- Closes one end of a moving carriage, 150 mm wide, on a sealed linear table. Heights are from the fixed deck below; the carriage's top is at 15.
- Carriage face: M3 threads at x = ±24.3 and ±68.5, height 9.3.
- Two steel strips, 25 mm wide and centred at x = ±45.5, pass beneath. The cap carries a 25 × 5 × 5 mm felt block over each, squeezed by about 1 mm, to press the strip onto the deck.
- Plastic guides in the carriage's face, just outside each strip's edges and up to height 7.2, must be kept from sliding out.
- Between the strips stands a fixed arched cover, 28.5 mm in radius about a point 20 mm below the deck.
- At the ends of the run the cap passes over clamps and screw heads, 3 mm high, from x = 26 to 65. A wall there leaves 37 mm of length, and the clamps begin 16 mm from the carriage.
- Up to 20 m/s²; light knocks. 2,000 a year.

The shape has to straddle a cover, clear clamps and hold felt. Milling all that 2,000 times a year costs more than one mould. Glass-filled nylon takes the knocks.

There is a block over each strip, 35 mm long, so 2 mm remain to the wall. A thin arched bridge, 3 mm long, joins the two blocks, so they are moulded and handled as one. Its 29.5 mm inner radius clears the cover by 1 mm.

Each block has a channel with its ceiling 3.9 mm above the deck. That passes the 3 mm clamp heads and squeezes the felt by 1.1 mm. The felt is glued to the ceiling 9 to 14 mm from the carriage, so it stops 2 mm short of the clamps. The ceiling's edge on the carriage side stands in front of the strip guides and keeps them in.

The mould opens along the travel. A pocket from the carriage side leaves walls of about 2.2 mm, and the screw heads sink from the front onto 3 mm webs. The blocks have 0.6° of draft. The top and the outer sides stay 0.2 mm inside the carriage's outline, so a small shift does not show.

The part in FreeCAD (millimetres):

```python
"""End cap. The deck lies at z = 55, and the carriage's face at y = 0."""

import math
import FreeCAD as App
import Part
from FreeCAD import Vector

WIDTH, HEIGHT = 150, 70
AXIS_Z = 35  # ball screw, motor and the cover's arch
DECK_Z = 55  # top of base, end blocks and the cover's edges
GAP = 1  # between the carriage and what stands still
EDGE = WIDTH / 2
CLEAR = {3: 3.4, 4: 4.5, 5: 5.5, 6: 6.6}
COUNTERBORE = {3: 6.2, 4: 8, 5: 9.5, 6: 11}
RAIL_X = 45.5
CORNER_R = 0.5  # rounding of the front edges
ARCH_R = 28.5
CLAMP_L = 39
PLATE_Z = DECK_Z + GAP
CAP_L, CAP_IN, CAP_INSET, CAP_R = 35, 19, 0.2, 2
CAP_SCREWS = (24.3, 68.5)
CAP_SCREW_Z = 64.3
CAP_WEB = 3
CAP_UNDER_Z, CAP_WALL, CAP_DRAFT = 58.9, 2.2, 0.6
BRIDGE_T, BRIDGE_L = 2.6, 3
ALONG = Vector(0, 1, 0)


def paired(*points):
    """Each (x, other) on both sides of the centre plane."""
    return [(side * x, other) for x, other in points for side in (-1, 1)]


CAP_HOLES = paired(*[(x, CAP_SCREW_Z) for x in CAP_SCREWS])


def rounded(corners, y=0, inset=0):
    """A polygon at y through (x, z, radius) corners, counterclockwise in x and z, with its outline moved inward by inset."""
    points = [Vector(x, y, z) for x, z, r in corners]
    inward = [(points[(i + 1) % len(points)] - p).normalize().cross(ALONG) for i, p in enumerate(points)]
    arcs = []
    for i, p in enumerate(points):
        a, b, r = inward[i - 1], inward[i], corners[i][2]
        side = math.copysign(1, b.cross(a).y)  # 1 at an outer corner, -1 at an inner one
        centre = p + (a + b) * (side * r / (1 + a.dot(b)))
        reach = side * (r - side * inset)
        arcs.append((centre - a * reach, centre - (a + b).normalize() * reach, centre - b * reach))
    edges = []
    for i, arc in enumerate(arcs):
        edges.append(Part.Arc(*arc).toShape())
        edges.append(Part.LineSegment(arc[2], arcs[(i + 1) % len(arcs)][0]).toShape())
    return Part.Wire(edges)


def drafted(corners, length):
    """A rounded polygon drawn out from y = 0, narrowing by the draft."""
    inset = length * math.tan(math.radians(CAP_DRAFT))
    return Part.makeLoft([rounded(corners), rounded(corners, length, inset)], True, True)


def arch(y, inset=0):
    """The bridge's outline at y, moved inward by inset."""
    inner, outer = ARCH_R + GAP + inset, ARCH_R + GAP + BRIDGE_T - inset
    low = PLATE_Z + 1 + inset
    x_in = math.sqrt(inner**2 - (low - AXIS_Z)**2)
    x_out = math.sqrt(outer**2 - (low - AXIS_Z)**2)
    a, b = Vector(-x_out, y, low), Vector(x_out, y, low)
    c, d = Vector(x_in, y, low), Vector(-x_in, y, low)
    return Part.Wire([
        Part.Arc(a, Vector(0, y, AXIS_Z + outer), b).toShape(),
        Part.LineSegment(b, c).toShape(),
        Part.Arc(c, Vector(0, y, AXIS_Z + inner), d).toShape(),
        Part.LineSegment(d, a).toShape(),
    ])


def cap_pockets():
    """What the core forms: a pocket in each block, and the four screw holes."""
    wall = COUNTERBORE[3] / 2 + CAP_WALL
    low, high = CAP_UNDER_Z + CAP_WALL + 0.3, HEIGHT - CAP_INSET - CAP_WALL - 0.3
    left, right = CAP_SCREWS[0] + wall, CAP_SCREWS[1] - wall
    pocket = drafted([(left, low, 1), (right, low, 1), (right, high, 1), (left, high, 1)], CAP_L - CAP_WALL)
    holes = [Part.makeCone(CLEAR[3] / 2 + 0.05, CLEAR[3] / 2, CAP_WEB, Vector(x, 0, z), ALONG) for x, z in CAP_HOLES]
    return [pocket, pocket.mirror(Vector(0, 0, 0), Vector(1, 0, 0))] + holes


def cap_body():
    """What the cavity forms: a block over each strip, with a channel that clears the strip clamp, and the bridge over the cover."""
    out, top, bottom = EDGE - CAP_INSET, HEIGHT - CAP_INSET, PLATE_Z + CAP_INSET
    channel = RAIL_X - CLAMP_L / 2 - 0.7
    deep = CAP_L - CAP_WEB
    block = drafted([(CAP_IN, top, CAP_R), (CAP_IN, CAP_UNDER_Z + 1, CAP_R), (channel - CAP_WALL, bottom, 1), (channel, bottom, 1),
                     (channel, CAP_UNDER_Z, 1), (out - 2.5 * CAP_WALL, CAP_UNDER_Z, 1), (out - 1.5 * CAP_WALL, bottom, 1),
                     (out, bottom, 1), (out, top, CAP_R)], CAP_L)
    block = block.makeFillet(CORNER_R, [e for e in block.Edges if e.CenterOfMass.y > CAP_L - 0.01])
    bridge_inset = BRIDGE_L * math.tan(math.radians(2 * CAP_DRAFT))
    bridge = Part.makeLoft([arch(0), arch(BRIDGE_L, bridge_inset)], True, True)
    body = bridge.multiFuse([block, block.mirror(Vector(0, 0, 0), Vector(1, 0, 0))]).removeSplitter()
    radius = COUNTERBORE[3] / 2 - 0.1
    wide = radius + deep * math.tan(math.radians(CAP_DRAFT))
    return body.cut([Part.makeCone(radius, wide, deep, Vector(x, CAP_WEB, z), ALONG) for x, z in CAP_HOLES])


cap = cap_body().cut(cap_pockets())

result = cap
Part.show(result)
```
